A bracket that carries a robot's arm stands on a moving slider. It needs something between the two that lifts it by 8 to 12 mm and puts it back in the same place after a repair.

Sizes are from the middle of the slider's top, y to the rear:
- slider top: 122 mm wide, 120 mm long, M6 threads at x = ±36 for y = -42, 26 and 52;
- bracket foot: 8 mm thick, covers only the rear half (y = 0 to 60), with 6.6 mm holes at x = ±36 for y = 26 and 52;
- slider and foot each have a hole reamed to 5.02 mm at x = -22 and a slot of the same width at x = 22, both at y = 31, to slip over 5 mm dowels;
- the arm's weight rolls the joint sideways with 30 N m;
- the part must stay on the slider when the bracket is off;
- yearly need 100.

The plate has two jobs, height and position. I mill it from 15 mm 6061 plate to 10 mm and give it the slider's full 122 x 120 mm top, so it bears on the whole surface.

The bracket's four M6 screws pass straight through 6.6 mm holes into the slider, so the roll does not depend on threads in this plate. Two more M6 screws at the front hold the plate alone. Their 6 mm high heads sink into counterbores 6.5 mm deep, and the plate keeps its place when the bracket comes off.

Slider and foot both have a hole and a slot, so the pins belong here. Two holes reamed to 4.98 mm hold 5 mm dowels by a press fit, and the dowels stand out on both faces. One pair of pins therefore lines up all three parts.

The model, in CadQuery:

```python
"""Adapter plate. Its upper face lies on z = 0, so the slider's top is at z = -10; x and y are as in the brief."""

import cadquery as cq

CLEARANCE = {2: 2.4, 3: 3.4, 4: 4.5, 5: 5.5, 6: 6.6}  # ISO 273 medium
COUNTERBORE = {3: 6.5, 4: 8, 5: 9.5, 6: 11}
DOWEL_PRESS = 4.98
LEAD_IN = 0.5
SLIDER = 120
SLIDER_HALF = 61
ADAPTER_T = 10
ADAPTER_SCREWS = [(x, -42) for x in (-36, 36)]
RISER_SCREWS = [(x, y) for x in (-36, 36) for y in (26, 52)]
RISER_DOWELS = [(-22, 31), (22, 31)]

plate = (
    cq.Workplane("XY")
    .rect(2 * SLIDER_HALF, SLIDER)
    .extrude(-ADAPTER_T)
    .faces(">Z")
    .workplane(origin=(0, 0, 0))
    .pushPoints(ADAPTER_SCREWS)
    .cboreHole(CLEARANCE[6], COUNTERBORE[6], 6.5)
    .faces(">Z")
    .workplane(origin=(0, 0, 0))
    .pushPoints(RISER_SCREWS)
    .hole(CLEARANCE[6])
    .faces(">Z")
    .workplane(origin=(0, 0, 0))
    .pushPoints(RISER_DOWELS)
    .cskHole(DOWEL_PRESS, DOWEL_PRESS + 2 * LEAD_IN, 90)
)

result = plate
```
